- Job: hold a potentiometer in line with a joint's axle, let it be turned to its zero and then locked.
- Datum: outer face of the bearing carrier, z outward along the axle.
- Carrier: bearing seat 15.99 mm, with a lead-in 0.3 mm deep at its mouth and a 16 mm ball bearing sunk 0.5 mm below the face; M2.5 threads 12.5 mm to either side of the axis.
- Axle: head 10.4 mm across, up to z = 4.5. A rubber coupling in its slot turns within a circle of 11.8 mm.
- Potentiometer: body 20 mm across, plain pilot 9.95 mm and 5 mm long, 6 mm shaft. Its shoulder belongs at z = 11, so that the blade reaches the coupling.
- Load: its own weight and light knocks.
- Quantity: 6 a year.

Everything that matters here is concentric: the carrier's seat, the turning coupling and the potentiometer. One turned piece of 6061-T6 keeps them so.

A pilot of 15.95 mm enters the bearing's seat by 0.5 mm. It centres the mount and at the same time closes the bearing in. The seat's lead-in takes 0.3 mm of that depth, so only the last 0.2 mm of the pilot centres: its edge is deburred by 0.1 mm at most, not chamfered. The flange is 31 mm across and 3 mm thick, with two 2.9 mm holes for M2.5 screws. The neck above is 17 mm, which leaves room for the screw heads.

Inside, a 13 mm bore gives the coupling 0.6 mm all round and ends at z = 6, which is 1.5 mm above the axle's head. Beyond it a 10 mm seat, 5 mm long, takes the whole of the potentiometer's pilot.

An M3 set screw through the neck at z = 8.5 bears on the middle of that pilot, so the sensor can be turned to zero and locked without a nut.

CAD program (CadQuery, mm):

```python
"""Sensor mount."""

import cadquery as cq

BREAK = 0.4  # lead-in of the potentiometer's seat, and chamfer on the flange's rim; the pilot has none
CLEAR = {2.5: 2.9, 3: 3.4, 4: 4.5, 6: 6.6}
BEARING_D = 16
PILOT_H = 0.5
SENSOR_BOSS_D = 31
MOUNT_FLANGE_T, MOUNT_NECK_D, MOUNT_H, MOUNT_BORE, MOUNT_FLOOR = 3, 17, 11, 13, 5
MOUNT_SCREWS = [(0, 12.5), (0, -12.5)]
POT_SEAT_D = 10
POT_SCREW_Z = MOUNT_H - MOUNT_FLOOR / 2  # the potentiometer is turned to its zero, and locked by a set screw


def turned(outline):
    """Solid turned about Z from (diameter, z) corners."""
    return (
        cq.Workplane("XZ")
        .polyline([(d / 2, z) for d, z in outline])
        .close()
        .revolve(360, (0, 0, 0), (0, 1, 0))
    )


def mount_outline():
    pilot, floor = BEARING_D - 0.05, MOUNT_H - MOUNT_FLOOR
    return ([(pilot, -PILOT_H), (pilot, 0), (SENSOR_BOSS_D, 0), (SENSOR_BOSS_D, MOUNT_FLANGE_T - BREAK), (SENSOR_BOSS_D - 2 * BREAK, MOUNT_FLANGE_T),
             (MOUNT_NECK_D, MOUNT_FLANGE_T), (MOUNT_NECK_D, MOUNT_H)],
            [(POT_SEAT_D + 2 * BREAK, MOUNT_H), (POT_SEAT_D, MOUNT_H - BREAK), (POT_SEAT_D, floor), (MOUNT_BORE, floor), (MOUNT_BORE, -PILOT_H)])


outside, inside = mount_outline()
mount = (
    turned(outside + inside)
    .copyWorkplane(cq.Workplane("XY", origin=(0, 0, MOUNT_FLANGE_T)))
    .pushPoints(MOUNT_SCREWS)
    .hole(CLEAR[2.5])
    .copyWorkplane(cq.Workplane("YZ", origin=(MOUNT_NECK_D / 2, 0, 0)))
    .pushPoints([(0, POT_SCREW_Z)])
    .hole(3, MOUNT_NECK_D / 2)
)

result = mount
```
